- Covers the neck drives of a humanoid robot and joins shoulders to head.
- Datum: the neck's turning axis at the height of the fixing holes; y rearward, mm.
- Neck plate: two M3 threads in its rear edge at x ±45, y 26, open to the rear.
- Inside, the neck turns 60 degrees each way and sweeps a radius of 33.
- Torso covers: end at z −14 in front (y −94) and behind (y 51), and at planes x ±103 over the shoulders. The surfaces must run on smoothly.
- Head: turns with the neck. Its throat is 81 wide, has its front edge at y −68, z 98, and tilts 25 degrees each way about an axis at z 143.
- It must go on from above, before the head.
- No load; indoors; 50 a year.

The sleeve is a saddle over the shoulders that runs up into a round tube. A moulded part of that shape would need an expensive tool, and sheet could not follow it. Powder printing in PA12 makes it in one piece, 2.5 thick, then it is painted black.

The tube has a radius of 39 about the turning axis. Inside, 36.5 remains, 3.5 more than the neck sweeps. Outside, the head's throat has 1.5 a side. The tube ends at z 142, level with the tilt axis, where the nodding head moves least over it.

Below the tube, the sleeve stays narrow before it spreads to the shoulders. With the head turned 60 degrees and nodded forward 25, the front edge of the throat comes down to z 75, about 42.4 from the turning axis. With a half width of 47 at z 71 (the row at 1503 in TORSO_ROWS), the sleeve would reach 44.9 there, and they would collide by up to 2.5. So the half width there is 41, which leaves about 1.5 between them.

The lower edge keeps 0.7 from the torso covers all round, which hides small errors of print and assembly.

Two posts inside the back bear on the neck plate. Their screws sit in deep wells and are driven from behind, so the front stays clean.

The model, in CadQuery:

```python
"""Neck sleeve, in the robot's coordinates: the brief's datum lies at x 0, y 16, z 1432."""

import math
import cadquery as cq

WALL = 2.5
TORSO_ROWS = [(1088, 113, -70, 66, 3), (1130, 115, -77, 72, 3.1), (1170, 119, -85, 78, 3.2), (1240, 129, -97, 87, 3.2), (1300, 139, -101, 90, 3.2),
              (1355, 148, -98, 85, 3.2), (1405, 152, -84, 72, 3.1), (1441, 149, -63, 58, 3), (1459, 129, -45, 52, 2.6), (1472, 92, -33, 52, 2.2),
              (1485, 64, -27, 54, 2), (1503, 41, -24, 55, 2), (1528, 39, -23, 55, 2), (1574, 39, -23, 55, 2)]
CLEAR = 3.4
TORSO_BACK = 42
NECK_PLATE_Z = 1428
COLLAR_X = 103
COLLAR_Z = 1418
COVER_GAP = 0.7


def between(rows, z):
    """The row at height z, on curves through the given rows that never overshoot them."""
    rates = [[(v - u) / (b[0] - a[0]) for u, v in zip(a, b)] for a, b in zip(rows, rows[1:])]
    slopes = [rates[0], *([2 * p * q / (p + q) if p * q > 0 else 0 for p, q in zip(a, b)] for a, b in zip(rates, rates[1:])), rates[-1]]
    k = min(max(sum(r[0] <= z for r in rows) - 1, 0), len(rows) - 2)
    h = rows[k + 1][0] - rows[k][0]
    t = (z - rows[k][0]) / h
    return [(1 + 2 * t) * (1 - t) ** 2 * a + t * (1 - t) ** 2 * h * p + t * t * (3 - 2 * t) * b + t * t * (t - 1) * h * q
            for a, b, p, q in zip(rows[k], rows[k + 1], slopes[k], slopes[k + 1])]


def divide(lengths, count):
    """The total of the lengths, and the piece and the fraction of it at each of the points that divide them into count equal parts."""
    run = [0]
    for length in lengths:
        run.append(run[-1] + length)
    spots = []
    for k in range(1, count):
        s = run[-1] * k / count
        i = sum(r <= s for r in run) - 1
        spots.append((i, (s - run[i]) / (run[i + 1] - run[i])))
    return run[-1], spots


def section(z, half, y0, y1, n):
    """A superellipse at height z."""
    edges = []
    across = [half * math.cos(k * math.pi / 240) for k in range(241)]
    deep = [(y1 - y0) / 2 * max(1 - abs(x / half) ** n, 0) ** (1 / n) for x in across]
    for way in (1, -1):
        fine = [cq.Vector(x, (y0 + y1) / 2 + way * d * (0 < k < 240), z) for k, (x, d) in enumerate(zip(across, deep))]
        total, spots = divide([(b - a).Length for a, b in zip(fine, fine[1:])], 12)
        points = [fine[0], *(fine[i] + (fine[i + 1] - fine[i]) * t for i, t in spots), fine[-1]]
        step = min(total / 12, 1.5 * deep[120])
        tangents = [cq.Vector(0, way * step, 0), cq.Vector(0, -way * step, 0)]
        edges.append(cq.Edge.makeSpline(points, tangents=tangents, parameters=list(range(13)), scale=False))
    return cq.Wire.assembleEdges(edges)


def body(rows, wall=0.0, count=22):
    """A smooth solid through rows. With wall: the room inside, which runs past the open ends."""
    lo = rows[0][0] - bool(wall)
    hi = rows[-1][0] + bool(wall)

    def row(z):
        here, below, above = (between(rows, z + d) for d in (0, -3, 3))
        sizes = [here[i] + way * wall * math.hypot(1, (above[i] - below[i]) / 6) for i, way in ((1, -1), (2, 1), (3, -1))]
        return z, *sizes, here[4]

    fine = [row(lo + (hi - lo) * (1 - math.cos(k * math.pi / 160)) / 2) for k in range(161)]
    outline = [(r[0], r[1], (r[3] - r[2]) / 2) for r in fine]
    _, spots = divide([math.dist(a, b) for a, b in zip(outline, outline[1:])], count - 1)
    heights = [lo, *(fine[i][0] + (fine[i + 1][0] - fine[i][0]) * t for i, t in spots), hi]
    return cq.Workplane(obj=cq.Solid.makeLoft([section(*row(z)) for z in heights]))


SEAT_T = 2.5  # under the head of a cover screw
COLLAR_POSTS = [(-45, 0), (45, 0)]


def barrels(r, start, reach=130):
    """Cylinders along the collar's screws, toward the back."""
    return (
        cq.Workplane("XZ", origin=(0, TORSO_BACK + start, NECK_PLATE_Z + 4))
        .pushPoints(COLLAR_POSTS)
        .circle(r)
        .extrude(start - reach)
    )


room = body(TORSO_ROWS, WALL, count=30).cut(barrels(4.5, 0))

collar = (
    cq.Workplane("XY", origin=(0, 0, COLLAR_Z + COVER_GAP))
    .box(2 * (COLLAR_X - COVER_GAP), 400, 1700 - COLLAR_Z - COVER_GAP, centered=(True, True, False))
)

result = (
    body(TORSO_ROWS, count=30)
    .cut(room)
    .cut(barrels(3.1, SEAT_T))
    .cut(barrels(CLEAR / 2, 0))
    .intersect(collar)
)
```
